A vehicle's body has a slot across its front for a scanning sensor. The slot needs a floor on each side of the sensor. x runs forward from the vehicle's centre, y sideways, z up from the floor of the hall.

- Slot's back wall: x 362. Inner faces of front and side walls: x 478 and y 348. They are joined by a 45° corner, which cuts 53 mm off the 960 × 700 mm body and has 2 mm inside bends.
- The walls' top edges are at z 177 and should run on level into the floor.
- The sensor is 68 mm wide, on the centreline. It stays on the frame when the body is lifted off, and scans from z 185 upward.
- A fixed plate, 180 mm wide, lies under the sensor's surroundings with its top at z 170. Its four screw heads, 7.6 mm across, stand 2.2 mm above that at x 402 and 438, y ±50.
- No load beyond a hand. 600 a year, left and right.

The shelf only closes a gap, so it is a flat piece of 2 mm DC01, laser-cut and welded in. Having no folds or countersinks, it can be turned over to serve the other side.

Its outline follows the walls' inside with 0.1 mm for the weld, including the 45° corner and the 2 mm bends. Set with its upper face at z 177, it is level with the walls' edges and 8 mm below the scan.

The free choice is the inner edge. I put it 48 mm from the centreline. That leaves 14 mm beside the sensor, enough to lower the body over it without touching. The shelf still overlaps the fixed plate by 42 mm, and 5 mm of height remains between the two, or 2.8 mm over the plate's screw heads, so the sensor's surroundings look closed although body and frame never touch there.

The model, in build123d:

```python
"""Shelf. The floor of the gap on one side of the lidar.

x and y count as in the vehicle; z = 0 is the middle of the sheet, which lies 176 above the floor of the hall.
"""

import math
from build123d import *

SKIN = 2
SEAM = 0.1  # gap that a weld closes
LENGTH = 960
WIDTH = 700
CORNER = 53
END = LENGTH / 2
SIDE = WIDTH / 2
GAP_X = 362
LIDAR_NOTCH = 96


def plan(inset=0, radius=0):
    """The vehicle's outline with its four cut corners."""
    with BuildSketch() as outline:
        Rectangle(LENGTH - 2 * inset, WIDTH - 2 * inset)
        chamfer(outline.vertices(), CORNER - inset * (2 - math.sqrt(2)))
        if radius:
            fillet(outline.vertices(), radius)
    return outline.sketch


with BuildPart() as shelf:
    with BuildSketch():
        add(plan(SKIN + SEAM, SKIN))
        with Locations((GAP_X + SEAM, LIDAR_NOTCH / 2)):
            Rectangle(END, SIDE, align=Align.MIN, mode=Mode.INTERSECT)
    extrude(amount=SKIN / 2, both=True)

result = shelf.part
```
